- Carries the current of a four-pole induction rotor. Slip at full load should stay under 7%.
- Core: 70 mm long, 66.4 mm across, with 22 closed slots from 21 to 32.3 mm radius, 2 mm wide inside and 5 outside, the outer corners rounded by 2. They twist by 15° over the length.
- Shaft: a 23 mm collar against one end of the core.
- The whole rotor is pushed through a 67 mm stator bore. Stationary coils start at 35.2 mm radius.
- Up to 20 mm is free beyond each end of the core.
- Speed 1,400 rpm; it must be balanced. 4,000 a year.

Bars inside closed, twisted slots can only be cast in place, so the hot core stands in a gravity die and the metal is poured through it. A356 fills such long, thin bars well. It conducts only about 40% as well as copper, so the rings have to make up for that.

Each bar has about 37 mm². With 22 bars and four poles, a ring carries 1 / (2 sin 16.4°) = 1.8 times a bar's current. I make the rings 12 mm long, from 17 to 32.6 mm radius: about 180 mm², nearly five times a bar. They then add little resistance, and I expect 6% slip, to be tested.

At 65.2 mm across, the rings pass the stator's bore and stay 2.6 mm from the coils. Inside, they stand well clear of the shaft's collar. Their sides taper by 0.6 mm over the length so that they leave the die, and the end corners are rounded.

The part in CadQuery (millimetres):

```python
"""Rotor cage."""

import cadquery as cq

CORE_LONG = 70
SLOTS = 24
BARS = 22
SKEW = 360 / SLOTS
CAGE_RING = 12


def rotor_bars():
    section = (
        cq.Sketch()
        .polygon([(21, -1), (32.3, -2.5), (32.3, 2.5), (21, 1), (21, -1)])
        .vertices(">X")
        .fillet(2)
    )
    bar = cq.Workplane("XY").placeSketch(section).twistExtrude(CORE_LONG, SKEW)
    return [bar.rotate((0, 0, 0), (0, 0, 1), 360 * k / BARS) for k in range(BARS)]


ring = (
    cq.Workplane("XZ", origin=(0, 0, CORE_LONG))
    .polyline([(17, 0), (32.6, 0), (32, CAGE_RING), (17.6, CAGE_RING)])
    .close()
    .revolve(360, (0, 0, 0), (0, 1, 0))
    .faces(">Z")
    .edges()
    .fillet(1.5)
)

# the foundry pours no pure aluminium: with A356 (40% IACS) and these heavy rings, 6% slip is expected
cage = ring.union(ring.mirror("XY", (0, 0, CORE_LONG / 2)))
for bar in rotor_bars():
    cage = cage.union(bar)

result = cage
```
